- Carries a guide block for a tap changer's sliding rack under a transformer's steel cover.
- Datum: the cover's underside. The block is 44 wide and 16 thick, and its top edge is 6 mm below the cover.
- Two M6 screws come through the block, 22 mm apart and 15.1 below the cover. Their tips stand 7.5 mm out of its back, and the fitter works from the front only.
- At an end stop the rack pushes one block with 40 N, square to its face, 50 mm below the cover.
- In mineral oil, up to about 100 °C.
- 1600 a year.

The fitter works from the front only, so the lug itself holds the threads. Plate of 6.35 mm gives M6 about one diameter of thread, and the 7.5 mm screw tips pass right through it.

It is a plain rectangle of S235, as wide as the block at 44 and 24 high, welded to the cover by its top edge. That leaves 6 mm of steel below the holes. With 40 N at 50 mm, the root sees 2000 N mm on a section modulus of 44 x 6.35² / 6 = 296 mm3, or 7 MPa. Stiffness is no worry either, so it needs no rib or bend.

The outline is laser-cut. The two holes are drilled, not cut, because a laser leaves a hard edge that wears taps. The threads are masked when the cover is painted.

The part in CadQuery (millimetres):

```python
"""Guide lug."""

import cadquery as cq

COVER_T = 7.94
COVER_TOP = 1058
COVER_UNDER = COVER_TOP - COVER_T
RACK_Z = 1000
GUIDE_W = 44
GUIDE_BOLT_Z = 35
GUIDE_BOLT_PITCH = 22
GUIDE_LUG_T = 6.35
GUIDE_LUG_H = 24

bolt_z = RACK_Z + GUIDE_BOLT_Z - COVER_UNDER

result = (
    cq.Workplane("XZ")
    .center(0, -GUIDE_LUG_H / 2)
    .rect(GUIDE_W, GUIDE_LUG_H)
    .center(0, GUIDE_LUG_H / 2 + bolt_z)
    .pushPoints([(-GUIDE_BOLT_PITCH / 2, 0), (GUIDE_BOLT_PITCH / 2, 0)])
    .circle(6 / 2)
    .extrude(GUIDE_LUG_T / 2, both=True)
)
```
